A steering servo for model cars needs a lower lid that shuts in its control board and takes the heat of the board's half bridges through a 3 mm soft pad, which sticks to a 0.1 mm insulating film of PET on the lid's floor. Measured from the servo's underside, the 20 x 41 mm case begins at 4.6 with a socket of 17.9 x 39.4 mm, 1.1 mm deep, whose mouth is widened to 18.9 x 40.4 mm for the first 0.4 mm and holds a 0.5 mm O-ring that the lid must squeeze; the board, 15.6 x 36 mm with its corners cut off, has its lower face at 3.8 and screw heads down to 2.5, and four M2 x 20 cap screws at x ±7.4, y ±18.1 mm, each with a 0.5 mm O-ring under its head, must end near 22.9. At the output end a rubber lead seal, 6.0 x 3.3 mm when free and with flanges 1.5 mm apart, is centred at height 3.15 and must be squeezed; the lid sees dust, splashes and -10 to 50 °C, and the yearly need is 2,000.

The lid has to conduct heat and clamp seals, so it is milled from 6061-T6 and anodised: tray, lip and outline first, then the underside.

A 0.8 mm floor leaves 3 mm below the board for the film, the pad and the parts. The lip is 17.7 x 39.2 mm and 1 mm high, which gives 0.1 mm of play a side in the socket and keeps its top off the socket's end. Its edge has a lead-in. The flat face round the lip squeezes the socket's O-ring by a fifth. Where the lead's notch breaks that face, the lead seal presses the O-ring instead: together they are 3.8 mm high and have 3.3 mm of room.

The screw seats are 2.9 mm up, which puts the tips of 20 mm screws at 22.9 and sinks the heads below the surface. Each seat has a 3.2 mm recess, 0.4 mm deep, that squeezes the 0.5 mm O-ring by a fifth.

The lead's notch is 5.6 mm wide and 2.9 mm deep, so the rubber is pressed by 0.2 mm on each side. The end wall there is 1.5 mm thick, to fit between the flanges.

CAD program (CadQuery, mm):

```python
"""Bottom cover."""

import math
import cadquery as cq

WIDTH = 20
LENGTH = 41
CORNER = 1  # chamfer of the upright corners
EDGE = 0.2  # broken edges
LEAD_IN, LEAD_ANGLE = 0.3, 30  # length and slope of the lead-ins
Z_SEAM = 4.6  # bottom cover to middle case
FLOAT = 0.1  # gap between the lip's top and the socket's end
RIM_WIDTH = 17.7
RIM_LENGTH = 39.2
RIM_CORNER = 1.5
SEAL_STEP_WIDTH = 0.6
SEAL_STEP_DEPTH = 0.4
SCREW_PITCH = (14.8, 36.2)
SCREW_D = 2
SCREW_CLEAR = 2.2
FLOOR, LIP_HEIGHT, LIP_WALL = 0.8, 1, 0.6
TRAY_BOSS_R, TRAY_CORNER = 2.6, 1.6
HEAD_BORE, Z_SCREW_SEAT = 4, 2.9
SCREW_GLAND_D = SCREW_D + 2 * SEAL_STEP_WIDTH  # for an O-ring under each head
LEAD_NOTCH_WIDTH, LEAD_NOTCH_DEPTH = 5.6, 2.9
SCREW_PLACES = [(sx * SCREW_PITCH[0] / 2, sy * SCREW_PITCH[1] / 2) for sy in (-1, 1) for sx in (-1, 1)]
Z_SOCKET = Z_SEAM + LIP_HEIGHT + FLOAT


def level(z):
    return cq.Workplane("XY", origin=(0, 0, z))


def tray():
    """The tray's hollow, which leaves a round boss at each screw."""
    x, y = RIM_WIDTH / 2 - LIP_WALL, RIM_LENGTH / 2 - LIP_WALL
    boss_x, boss_y = SCREW_PITCH[0] / 2, SCREW_PITCH[1] / 2
    # where a boss meets the end wall and the side wall, and its middle between them
    end_x = boss_x - math.sqrt(TRAY_BOSS_R**2 - (y - boss_y) ** 2)
    side_y = boss_y - math.sqrt(TRAY_BOSS_R**2 - (x - boss_x) ** 2)
    mid_x = boss_x - TRAY_BOSS_R * math.sqrt(0.5)
    mid_y = boss_y - TRAY_BOSS_R * math.sqrt(0.5)
    return (
        level(FLOOR)
        .moveTo(-end_x, -y)
        .lineTo(end_x, -y)
        .threePointArc((mid_x, -mid_y), (x, -side_y))
        .lineTo(x, side_y)
        .threePointArc((mid_x, mid_y), (end_x, y))
        .lineTo(-end_x, y)
        .threePointArc((-mid_x, mid_y), (-x, side_y))
        .lineTo(-x, -side_y)
        .threePointArc((-mid_x, -mid_y), (-end_x, -y))
        .close()
        .extrude(Z_SOCKET)
        .edges("|Z")
        .fillet(TRAY_CORNER)
    )


cover = (
    cq.Workplane("XY")
    .rect(WIDTH, LENGTH)
    .extrude(Z_SEAM)
    .edges("|Z")
    .chamfer(CORNER)
    .faces("<Z")
    .edges()
    .chamfer(EDGE)
)

# lip, tray, lead notch and screw seats
rim = cq.Sketch().rect(RIM_WIDTH, RIM_LENGTH).vertices().fillet(RIM_CORNER)
lip = level(Z_SEAM).placeSketch(rim).extrude(LIP_HEIGHT - LEAD_IN)
lead_in = level(Z_SEAM + LIP_HEIGHT - LEAD_IN).placeSketch(rim).extrude(LEAD_IN, taper=LEAD_ANGLE)
notch = (
    level(Z_SEAM - LEAD_NOTCH_DEPTH)
    .center(0, LENGTH / 2)
    .rect(LEAD_NOTCH_WIDTH, LEAD_NOTCH_WIDTH)
    .extrude(Z_SOCKET)
)
cover = cover.union(lip).union(lead_in).cut(tray()).cut(notch)
cover = (
    cover.faces("<Z")
    .workplane(origin=(0, 0, 0))
    .pushPoints(SCREW_PLACES)
    .cboreHole(SCREW_CLEAR, HEAD_BORE, Z_SCREW_SEAT)
    .pushPoints(SCREW_PLACES)
    .hole(SCREW_GLAND_D, Z_SCREW_SEAT + SEAL_STEP_DEPTH)
)

result = cover
```
